The outlet of a powder blower on a spill carrier: it aims air and powder ahead of the machine. We need 30 a year.

It stands on a 25 mm square tube across the deck's front. Datum: the middle of that tube's top face, under the hose's line. The tube has two 3.4 mm pilot holes, 44 mm to each side.

An antistatic rubber hose, bore 71.6 mm, is pushed 35 mm onto the inlet and clamped there. Its other end is clamped on a plastic pipe. The inlet's centre is 95 mm behind the datum and 32 mm up, and the flow there already points forward and 11° upwards.

About 0.15 m³ of air a second comes through with bicarbonate or citric acid powder. The mouth should speed it up without a step where powder could cake, and must clear the deck's front edge, 28 mm ahead. The thrust is around 10 N; knocks and hose pull are worse.

A tilted tube that grows out of a level foot would need a split mould or several welded pieces. At 30 a year I print it in PA12 powder, in one piece.

The tube is 165 mm long and keeps the hose's 11° rise, so its mouth is about 67 mm ahead of the datum and well past the deck's edge. Past a short flare, the bore narrows evenly from 64 to 59 mm. That raises the air from 47 to 55 m/s, with no ledge along the bore. A square end at the inlet would be a ledge, though: it would stand 3.8 mm into the hose's bore and face the flow, so powder could cake on it. So the bore flares to 70 mm at the inlet, over its first 10 mm. That leaves an edge 1 mm thick, which I wouldn't print thinner, and 0.8 mm of it stands in the flow.

The inlet is 72 mm outside, 0.4 mm over the hose's bore, so the clamp has a tight hose to press on. The clamp goes past the flare, where the wall is over 4 mm; at the mouth it is 3.5 mm. A low raised ring runs round the tube beyond the hose.

The foot is 104 × 22 × 12 mm, with two 4.6 mm holes for tapping screws into the pilot holes. A block 56 mm wide joins it to the tube and takes knocks and the hose's pull.

PA12 doesn't conduct, and the hose's other end is on plastic too. Alone, the hose and its clamp would have no earth, and blown powder would charge them until they could spark. So a wire runs from the hose clamp to one of the foot's screws, which bites into the steel tube. The wire's bared end lies under the clamp's band, against the hose; its other end has an M4 ring terminal under the screw's head. It must be on before the machine blows powder.

The part in CadQuery (millimetres):

```python
"""Nozzle. The origin is the inlet's centre, 95 mm behind the brief's datum and 32 mm above it; x runs to the left, y backwards and z up."""

import math
import cadquery as cq

HANDS = (1, -1)  # left, right
TAPPING_CLEAR = 4.6
DECK_Z = 388


def polar(centre, r, degrees):
    return (centre[0] + r * math.cos(math.radians(degrees)), centre[1] + r * math.sin(math.radians(degrees)))


SILL = (25, 25, 2, 3)
SILL_Y = 28
HOPPER_Y = 480
HOSE_X = -236
ELBOW_END = 562
PIPE_D = 72
PIPE_WALL = 4
BEND_R = 85
BEND_ANGLE = 80
HOSE_RUN = 195
HOSE_R = 260
HOSE_ANGLE = 21
NOZZLE_L = 165

NOZZLE_SCREW_X = [HOSE_X + k * 44 for k in HANDS]
BEND_END = polar((HOPPER_Y - BEND_R, ELBOW_END), BEND_R, -BEND_ANGLE)
HOSE_WAY, NOZZLE_WAY = 270 - BEND_ANGLE, 270 - BEND_ANGLE - HOSE_ANGLE
HOSE_KNEE = polar(BEND_END, HOSE_RUN, HOSE_WAY)
NOZZLE_AT = polar(polar(HOSE_KNEE, HOSE_R, HOSE_WAY - 90), HOSE_R, NOZZLE_WAY + 90)
SILL_TOP = DECK_Z + SILL[1]
NOZZLE_FOOT_T = 12

# the nozzle's lengthwise section: local x is the radius, local y runs along the flow
section_plane = cq.Plane(origin=(0, 0, 0), xDir=(1, 0, 0), normal=(0, *polar((0, 0), 1, NOZZLE_WAY + 90)))


def turned(section):
    """A solid turned about the flow's axis, from (diameter, distance along the flow) pairs."""
    return (
        cq.Workplane(section_plane)
        .polyline([(d / 2, z) for d, z in section])
        .close()
        .revolve(360, (0, 0, 0), (0, 1, 0))
    )


outside = turned([(0, 0), (PIPE_D, 0), (PIPE_D, 62), (PIPE_D + 3, 64), (PIPE_D + 3, 70), (PIPE_D - 1, 72), (PIPE_D - 6, NOZZLE_L), (0, NOZZLE_L)])

foot = cq.Workplane("XY", origin=(0, SILL_Y - NOZZLE_AT[0], SILL_TOP - NOZZLE_AT[1]))
saddle = (
    foot.rect(NOZZLE_SCREW_X[0] - NOZZLE_SCREW_X[1] + 16, SILL[0] - 3)
    .pushPoints([(x - HOSE_X, 0) for x in NOZZLE_SCREW_X])
    .circle(TAPPING_CLEAR / 2)  # one screw also holds the hose clamp's earth wire
    .extrude(NOZZLE_FOOT_T)
)
post = foot.box(56, SILL[0] - 5, 50, centered=(True, True, False), combine=False)

bore_d = PIPE_D - 2 * PIPE_WALL
bore = turned([(0, 0), (bore_d, 0), (bore_d - 5, NOZZLE_L), (0, NOZZLE_L)])
# flares the inlet to an edge 1 mm thick, and runs out into the bore 10 mm in
flare = turned([(0, 0), (PIPE_D - 2, 0), (PIPE_D - 14.6, 20), (0, 20)])

result = outside.union(saddle).union(post).cut(bore).cut(flare)
```
